- Protects the lower flank of a ditching bucket where it rubs along the bank. It has no structural duty.
- Datum: nose of the bucket's base edge, at its underside; y back, z up, seen from the side.
- It lies on the outer face of a flat 6 mm structural steel side plate that leans out 29° from upright.
- That plate's lower edge is at z = 7 and curves up behind at 138 mm radius about (326, 145). The edge must stay free for a weld to what lies behind it.
- In front, a hard side cutter lies flush with the side plate. Their joint runs from (146, 7) to (156, 62), and the cutter needs no cover.
- Wet clay with flints, outdoors.
- One on each flank: 3,000 a year.

Only the low part of the flank rubs hard, so a narrow plate is enough. It is 6 mm wear steel of 450 HB, as thick as the sheet it guards, laser cut and flat. Its edges are square, so one blank fits either flank.

The lower edge follows the side plate's curve 9 mm inside it, at 129 mm radius. This leaves a land on the side plate for the wear plate's own 4 mm fillet and keeps the side plate's edge free. The front edge follows the joint with the cutter, where hard steel takes over.

The top edge is straight and falls from z = 54 at the front to z = 39 at the rear, where it meets the curve in a point rounded to 2 mm. At 6 mm the seams need no preheat, only dry steel at room temperature. They are kept below 200 °C between passes, so that only a narrow band beside them softens.

CAD program (FreeCAD, mm):

```python
"""Wear plate, drawn flat: x runs back from the nose of the base edge, y up the slope of the flank from the level of the edge's underside, z through the thickness."""

from math import asin, cos, degrees, radians, sin, tan
import FreeCAD as App
import Part
from FreeCAD import Vector

EDGE_T = 15
LEAN = 29  # degrees from upright
KNEE_Z = 278  # where the flank's leaning outer face meets the upright one above it
SHEET_T = 6  # side plates, wear plates and the bucket's shell: floor, rolled back and roof in one piece
SIDE_LIP = 8  # the side plates stand past the shell, a land for the outer weld
WEAR_FRONT_Z, WEAR_REAR_Z, WEAR_INSET, WEAR_TIP_R = 54, 39, 9, 2
CUTTER_T = 10
CUTTER_BEND_R = 30
CUTTER_HEEL_Y, CUTTER_ELBOW = 146, (156, 62)
NOTCH_Y = 333  # where cutter, side plate and roof meet
BACK_R = 130  # outside
ROOF_Y, ROOF_SLOPE = 260, 33
COS = cos(radians(LEAN))
BACK_Z, HEEL_R = EDGE_T + BACK_R, BACK_R + SIDE_LIP
KNEE_HALF = (CUTTER_BEND_R + CUTTER_T) * tan(radians(LEAN / 2))
NOTCH_Z = KNEE_Z + KNEE_HALF


def toward(angle, length=1):
    return Vector(cos(radians(angle)), sin(radians(angle)), 0) * length


def on_side(y, z):
    """A place on the leaning outer face, in the plane of the plate."""
    return Vector(y, z / COS, 0)


def under_roof(y):
    """Height of the roof's underside."""
    return NOTCH_Z - (y - NOTCH_Y) * tan(radians(ROOF_SLOPE))


HEEL = on_side(CUTTER_HEEL_Y, EDGE_T - SIDE_LIP)
ELBOW = on_side(*CUTTER_ELBOW)
ROOF_FRONT, ROOF_NORMAL = Vector(ROOF_Y, under_roof(ROOF_Y), 0), toward(90 - ROOF_SLOPE)
BACK_Y = ((ROOF_FRONT - Vector(0, BACK_Z, 0)).dot(ROOF_NORMAL) - BACK_R + SHEET_T) / ROOF_NORMAL.x  # the back's axis: floor and roof are its tangents


def on_front(z):
    """A place on the line from heel to elbow, in the plane of the plate."""
    return HEEL + (ELBOW - HEEL) * ((z / COS - HEEL.y) / (ELBOW.y - HEEL.y))


radius = HEEL_R - WEAR_INSET
foot = on_front(BACK_Z - radius)
front = on_front(WEAR_FRONT_Z)
bottom = on_side(BACK_Y, BACK_Z - radius)
tip_angle = 360 - degrees(asin((BACK_Z - WEAR_REAR_Z) / radius))

# the ellipse's long axis runs along y, and its angles count from there
center = on_side(BACK_Y, BACK_Z)
ellipse = Part.Ellipse(center + Vector(0, radius / COS, 0), center - Vector(radius, 0, 0), center)
arc = Part.ArcOfEllipse(ellipse, radians(270 - 90), radians(tip_angle - 90))
sides = Part.makePolygon([arc.EndPoint, front, foot, bottom])

outline = Part.Wire(sides.Edges + [arc.toShape()])
plate = Part.Face(outline).extrude(Vector(0, 0, SHEET_T))
tip = max(plate.Edges, key=lambda edge: edge.CenterOfMass.x)
plate = plate.makeFillet(WEAR_TIP_R, [tip])

result = plate
Part.show(result)
```
